A folding seat on a cargo bed needs a firm base under its foam. The base lies on a frame of 20 mm square steel bars, 850 x 285 mm outside, whose two corners at the free edge have a 70 mm outer radius. Two 40 mm wide straps lie flush with the frame's top, centred 201 mm either side of the middle. M6 screws come up through them, 58 mm either side of the seat's mid-depth.

Coated cloth, 1 mm thick, covers the foam, wraps the base's edge and is glued underneath. One person of 1,000 N sits on it, sometimes in wet clothes. Make 3,000 a year.

Steel bars support the base on all four sides, so it only has to span 245 mm from front to back. With the sitter's 1,000 N spread over 300 mm of width, 12 mm plywood sees 1,000 x 245/4 over 300 x 12²/6 mm³, or 8.5 MPa. It holds screws and glue as well.

The board measures 848 x 283 mm, 1 mm inside the frame all round, so that the cloth brings it flush. At the free edge its corners have a 69 mm radius, which follows the frame. At the other edge 21 mm is enough for the cloth to turn.

M6 T-nuts sit in four 8 mm holes, entered from the foam side. Their 20 mm recesses are 1.5 mm deep, which keeps the steel flanges from standing up under the sitter. A router cuts outline, holes and recesses.

The part in CadQuery (millimetres):

```python
"""Seat board."""

import cadquery as cq

STRAP_X = 201
SCREW_PITCH = 116
SEAT_W = 850
SEAT_H = 285
SEAT_BAR = 20
SEAT_R = 60
CLOTH_T = 1
BOARD_T = 12
WRAP = 18
TNUT_D, TNUT_FLANGE, TNUT_SINK = 8, 20, 1.5
SIDES = (-1, 1)
PAD_SCREWS = [(s * STRAP_X, t * SCREW_PITCH / 2) for s in SIDES for t in SIDES]

piece = (
    cq.Workplane("XY")
    .rect(SEAT_W - 2 * CLOTH_T, SEAT_H - 2 * CLOTH_T)
    .extrude(-BOARD_T)
    .edges("|Z and >Y")
    .fillet(SEAT_R + SEAT_BAR / 2 - CLOTH_T)
    .edges("|Z and <Y")
    .fillet(WRAP + 4 - CLOTH_T)
    .faces(">Z")
    .workplane(origin=(0, 0, 0))
    .pushPoints(PAD_SCREWS)
    .cboreHole(TNUT_D, TNUT_FLANGE, TNUT_SINK)
)

result = piece
```
